- Stiffens a folded console box of 1.9 mm sheet where its handle is attached.
- Datum: the inside corner of floor and wall; x runs along the floor, z up the wall. The corner's inner radius is 2 mm.
- Outside the wall, in this part's plane, a handle bracket is fixed from z = 14 to 112.
- The floor is screwed to a stiff beam plate at x = 75 and 191, 14 mm beside this part's plane.
- A valve deck lies over the floor at z = 18. It has a slot 10 mm wide, from the wall to x = 27.
- Near the wall the floor has air slots; 9 mm of sheet lies between them here.
- Load per rib: 150 N in any direction in this part's plane, at the handle's end, x = 255, z = 137.
- 400 a year.

Without help the thin wall and floor would flex each time the operator leans on the handle. An L-shaped rib carries the bracket's moment round the corner and along the floor to the screwed-down area.

It is laser-cut from 4.76 mm S355, which fits on the 9 mm strip between the air slots, and welded in. The upright leg reaches z = 60, so it overlaps the bracket by 46 mm. It rises through the deck's slot and narrows from 25 mm at its foot to under 5 mm at the top.

The floor leg is 16 mm high, 2 mm under the deck. At the knee 150 N on an arm of up to 264 mm makes 39.6 N m, or 193 MPa in the rib alone, which is why I take S355. The leg runs 206 mm, past both screw rows, and tapers at its end so that the stiffness fades out. A 3 mm corner cut clears the bend.

The part in build123d (millimetres):

```python
"""Console rib, drawn flat: y here is the brief's z, and the inside corner of floor and wall lies at x = -120.6, y = 1.9."""

from build123d import *

SHEET = 1.9
THIN = 4.76
BOX_L = 245
BEND_R = 2
CONSOLE_RIB = [(85, 8), (60, 18), (-96, 18), (-116, 62)]  # its free edge; it takes the handle's gusset down to the beam
BEND_OUT = BEND_R + SHEET

wall, (front, _), (_, top) = SHEET - BOX_L / 2, CONSOLE_RIB[0], CONSOLE_RIB[-1]
with BuildPart() as piece:
    with BuildSketch():
        Polygon((wall, BEND_OUT + 1), (wall + BEND_R + 1, SHEET), (front, SHEET), *CONSOLE_RIB, (wall, top), align=None)
    extrude(amount=THIN)

result = piece.part
```
